We need 2,000 housings a year for a guided air lift in which a 90 mm tube slides 30 mm up and down. Measured from the centre of the housing's foot, it stands on a base with a centring ring 93.96 mm across and 2 mm high, which enters the foot, and a 3 mm dowel 4 mm high at (−44, 27), M6 screws on a 74 mm square reach 12.7 mm into it, air at up to 1 MPa passes to the base at (±18, −48), and a plate above comes down to 61.5 mm; the tube's lower guide strip runs in a 91 mm bore with its centre between 4 and 34 mm, and a bought 4 × 1.5 mm strip must guide the tube near the top against 840 N. It needs two G1/8 ports on one side, seats for sensor carriers 6.6 mm wide and places for M5 hexagon bolts, all within 120 mm square, and the space under the tube must breathe.

Sensor seats, bolt slots and screw lobes can all run straight up, so one hollow 6063-T6 extrusion forms them and each body is a 60 mm slice. That leaves 1.5 mm under the plate. The top 5 mm is turned down to a collar, so the seats, slots and lobes end 55 mm up, and 6.5 mm stays free over them for a sensor's 3 mm lead. The faces are 114 mm apart. Each has two sensor grooves, with 5 mm of wall behind them at the bore. The three faces without ports also have two T-slots, 8.4 mm wide inside for an 8 mm bolt head. The corner lobes have a 6.5 mm radius round the M6 threads.

The foot's centring bore, the 91 mm bore and the strip groove are turned in one chucking, so they share an axis. The groove centre lies 54 mm up, far from the tube's lower strip, with a scraper seat just above it. The ports stand 11.5 mm up and meet 3 mm holes from the foot. A 6.5 mm hole behind a snap-in filter leads to a flute in the bore, which lets air past the lower strip.

The model, in FreeCAD:

```python
"""Body."""

from math import cos, radians, sin, tan

import FreeCAD as App
import Part
from FreeCAD import Vector

EDGE = 0.3  # broken edges
LEAD = 0.5  # lead-in chamfers
RAMP = 1.5  # length of the lead-in that the tube's band passes
CARBIDE_POINT = 140
CLEAR_COAT = 0.01
M6 = (6, 1, 5)
G1_8 = (9.728, 0.907, 8.8)  # ISO 228 G1/8 port
M6_DEPTHS = (14.5, 17.5)
DOWEL_CLOCK = 3.2  # the base's ring centres the body, and one dowel clocks it
DOWEL_DRILLED = 5
PLATE = 120
PILOT_D = 94
PILOT_H = 2
FACE = 57  # from the axis
FACE_HALF, FLANK_ANGLE = 28.5, 16
LOBE, LOBE_R = 43.5, 6.5
FACE_R, ROOT_R, DIE_R = 1.2, 2, 0.4
RELIEF_HALF, RELIEF = 11.5, 0.4  # sunk strip along the switch grooves
GROOVE_X, GROOVE_MOUTH, GROOVE_W, GROOVE_LIP, GROOVE_DEPTH = 5.4, 5.4, 6.8, 1.6, 6.5
SLOT_X, SLOT_MOUTH, SLOT_W = 20, 5.4, 8.4  # T-slot for ISO 4017 M5 bolts
SLOT_LIP, SLOT_HEAD, SLOT_DEPTH = 3, 4.2, 8.2
FLUTED_H, BODY_H = 55, 60
COLLAR_D, COLLAR_TOP_D = 102, 95
COLLAR_ROUND, COLLAR_BLEND = 0.8, 1.5  # at its rim, and into the top of the flutes
BODY_BORE, BODY_MOUTH = 91, 91.5
SCRAPER_D, SCRAPER_W, SCRAPER_Z = 93.5, 1.5, 57.5
BODY_SCREW_PITCH = 2 * (LOBE - LOBE_R)
BODY_DOWEL = (-44, 27)
PORT_X, PORT_Z = 19, 11.5
PORT_TAPPED, PORT_DRILLED = 10.1, 11.5  # ISO 16030: 7.4 of full thread, and three pitches for the tap's lead
VENT_Z, VENT_D, VENT_DEPTH = 29, 8, 4
VENT_HOLE, VENT_HOLE_DEPTH = 6.5, 18
FILTER_BARB_D = 8.6
FILTER_BARB_H = 1.5
FLUTE_D, FLUTE_R, FLUTE_ANGLE, FLUTE_H = 12, 43, -61, 38  # leads the air past the tube's band, over its whole travel
AIR_X, AIR_ANGLE = 21.5, 16
WAY_D = 3
DROP_AT = 12.5
TRANSFER_ID, TRANSFER_CORD, TRANSFER_DEPTH = 4, 1, 0.75
TRANSFER_D = TRANSFER_ID + 2 * TRANSFER_CORD
TUBE_D = 90
SEAT_LEAD = 0.7  # ramp for the tube's band
BAND_T = 1.5
BAND_GROOVE_W = 4.15
BODY_BAND_Z = 52.4
BODY_GROOVE_D = TUBE_D + 2 * BAND_T + CLEAR_COAT
UP = Vector(0, 0, 1)
INWARD = Vector(0, 1, 0)  # into the port face
SIDES = (-1, 1)  # extend, retract


def polar(r, angle):
    return r * cos(radians(angle)), r * sin(radians(angle))


def square(pitch):
    return [(x * pitch / 2, y * pitch / 2) for x, y in ((-1, -1), (1, -1), (1, 1), (-1, 1))]


def air_out(side):
    """The way out of a base drilling."""
    return side * sin(radians(AIR_ANGLE)), -cos(radians(AIR_ANGLE)), 0


def air_points(along):
    """Where both base drillings are, that far in from the edge."""
    return [(side * AIR_X - along * air_out(side)[0], -PLATE / 2 - along * air_out(side)[1]) for side in SIDES]


BODY_SCREWS = square(BODY_SCREW_PITCH)
DROPS = air_points(DROP_AT)
FLUTE = polar(FLUTE_R, FLUTE_ANGLE)


def on_port_face(x, z, sunk=0):
    return Vector(x, -FACE + sunk, z)


def point_length(d, angle=CARBIDE_POINT):
    return d / 2 / tan(radians(angle / 2))


def rounded_face(corners, radii):
    """A flat face with its corners rounded; radius 0 leaves a corner sharp."""
    bends = []
    for i, (corner, radius) in enumerate(zip(corners, radii)):
        back = (corners[i - 1] - corner).normalize()
        ahead = (corners[(i + 1) % len(corners)] - corner).normalize()
        half = back.getAngle(ahead) / 2
        reach = radius / tan(half)
        middle = corner + (back + ahead).normalize() * (radius / sin(half) - radius)
        bends.append((corner + back * reach, middle, corner + ahead * reach))
    edges = []
    for i, (start, middle, end) in enumerate(bends):
        if radii[i]:
            edges.append(Part.Arc(start, middle, end).toShape())
        edges.append(Part.LineSegment(end, bends[(i + 1) % len(bends)][0]).toShape())
    return Part.Face(Part.Wire(edges))


def turned(points, radii=None):
    """A turned piece, from (radius, height) corners."""
    corners = [Vector(r, 0, z) for r, z in points]
    if radii:
        section = rounded_face(corners, radii)
    else:
        section = Part.Face(Part.makePolygon(corners + corners[:1]))
    return section.revolve(Vector(0, 0, 0), UP, 360)


def flat_hole(at, into, d, depth, lead=0):
    tools = [Part.makeCylinder(d / 2, depth, at, into)]
    if lead:
        tools.append(mouth(at, into, d, lead))
    return tools


def mouth(at, into, d, lead=EDGE):
    return Part.makeCone(d / 2 + lead, d / 2, lead, at, into)


def drilled_hole(at, into, d, depth, angle=CARBIDE_POINT):
    point = Part.makeCone(d / 2, 0, point_length(d, angle), at + into * depth, into)
    return flat_hole(at, into, d, depth) + [point]


def tapped_hole(at, into, thread, depths, lead=EDGE, angle=CARBIDE_POINT):
    return drilled_hole(at, into, thread[2], depths[1], angle) + flat_hole(at, into, thread[0], depths[0], lead)


def dowel_hole(at, into, d, angle=CARBIDE_POINT):
    return drilled_hole(at, into, d, DOWEL_DRILLED, angle) + [mouth(at, into, d)]


def groove(d, z, width):
    return Part.makeCylinder(d / 2, width, Vector(0, 0, z))


def face_corners(slotted):
    """Half a face of the extrusion, from its middle out to the lobe: (across, depth, radius)."""
    flare = (GROOVE_W - GROOVE_MOUTH) / 2
    groove = [(GROOVE_MOUTH / 2, RELIEF), (GROOVE_MOUTH / 2, GROOVE_LIP), (GROOVE_W / 2, GROOVE_LIP + flare), (GROOVE_W / 2, GROOVE_DEPTH)]
    slot = [(SLOT_MOUTH / 2, 0), (SLOT_MOUTH / 2, SLOT_LIP), (SLOT_W / 2, SLOT_LIP),
            (SLOT_W / 2, SLOT_LIP + SLOT_HEAD), (SLOT_MOUTH / 2, SLOT_LIP + SLOT_HEAD), (SLOT_MOUTH / 2, SLOT_DEPTH)]

    def both_walls(x, wall):
        return [(x - half, depth, DIE_R) for half, depth in wall] + [(x + half, depth, DIE_R) for half, depth in wall[::-1]]

    step = [(RELIEF_HALF - RELIEF, RELIEF, DIE_R), (RELIEF_HALF, 0, DIE_R)]
    flank = [(FACE_HALF, 0, FACE_R), (FACE_HALF + (FACE - LOBE) * tan(radians(FLANK_ANGLE)), FACE - LOBE, ROOT_R)]
    return both_walls(GROOVE_X, groove) + step + (both_walls(SLOT_X, slot) if slotted else []) + flank


def body_profile():
    """The extrusion's outline: switch grooves on four faces, T-slots on all but the port face."""
    corners, radii = [], []
    for quarter in range(4):
        turn = App.Rotation(UP, 90 * quarter)
        half = face_corners(slotted=quarter > 0)
        for across, depth, radius in [(-u, v, r) for u, v, r in half[::-1]] + half + [(LOBE, FACE - LOBE, LOBE_R)]:
            corners.append(turn.multVec(Vector(across, depth - FACE, 0)))
            radii.append(radius)
    return rounded_face(corners, radii)


def collar_cut():
    """What is turned off the extrusion's top, round the collar."""
    return turned(
        [(0, BODY_H), (COLLAR_TOP_D / 2, BODY_H), (COLLAR_D / 2, FLUTED_H), (PLATE, FLUTED_H), (PLATE, BODY_H + 1), (0, BODY_H + 1)],
        [0, COLLAR_ROUND, COLLAR_BLEND, 0, 0, 0],
    )


PILOT_DEPTH = PILOT_H + EDGE
BODY_FOOT_BORE = [(PILOT_D / 2 + EDGE, 0), (PILOT_D / 2, EDGE), (PILOT_D / 2, PILOT_DEPTH), (BODY_BORE / 2 + SEAT_LEAD, PILOT_DEPTH), (BODY_BORE / 2, PILOT_DEPTH + RAMP)]

body = body_profile().extrude(Vector(0, 0, BODY_H))

cuts = [
    collar_cut(),
    turned([(0, 0), *BODY_FOOT_BORE, (BODY_BORE / 2, SCRAPER_Z), (BODY_MOUTH / 2, SCRAPER_Z), (BODY_MOUTH / 2, BODY_H), (0, BODY_H)]),
    groove(BODY_GROOVE_D, BODY_BAND_Z, BAND_GROOVE_W),
    groove(SCRAPER_D, SCRAPER_Z, SCRAPER_W),
]
for side in SIDES:
    port = on_port_face(side * PORT_X, PORT_Z)
    cuts += flat_hole(port, INWARD, G1_8[2], PORT_DRILLED)
    cuts += flat_hole(port, INWARD, G1_8[0], PORT_TAPPED, LEAD)
vent = on_port_face(PORT_X, VENT_Z)
cuts += flat_hole(vent, INWARD, VENT_D, VENT_DEPTH, EDGE)
cuts += drilled_hole(vent, INWARD, VENT_HOLE, VENT_HOLE_DEPTH)
cuts += flat_hole(on_port_face(PORT_X, VENT_Z, VENT_DEPTH - FILTER_BARB_H), INWARD, FILTER_BARB_D, FILTER_BARB_H)
cuts += flat_hole(Vector(*FLUTE, 0), UP, FLUTE_D, FLUTE_H)
for x, y in DROPS:
    cuts += drilled_hole(Vector(x, y, 0), UP, WAY_D, PORT_Z)
    cuts += flat_hole(Vector(x, y, 0), UP, TRANSFER_D, TRANSFER_DEPTH)
for x, y in BODY_SCREWS:
    cuts += tapped_hole(Vector(x, y, 0), UP, M6, M6_DEPTHS)
cuts += dowel_hole(Vector(*BODY_DOWEL, 0), UP, DOWEL_CLOCK)

for tool in cuts:
    body = body.cut(tool)

result = body.removeSplitter()
Part.show(result)
```
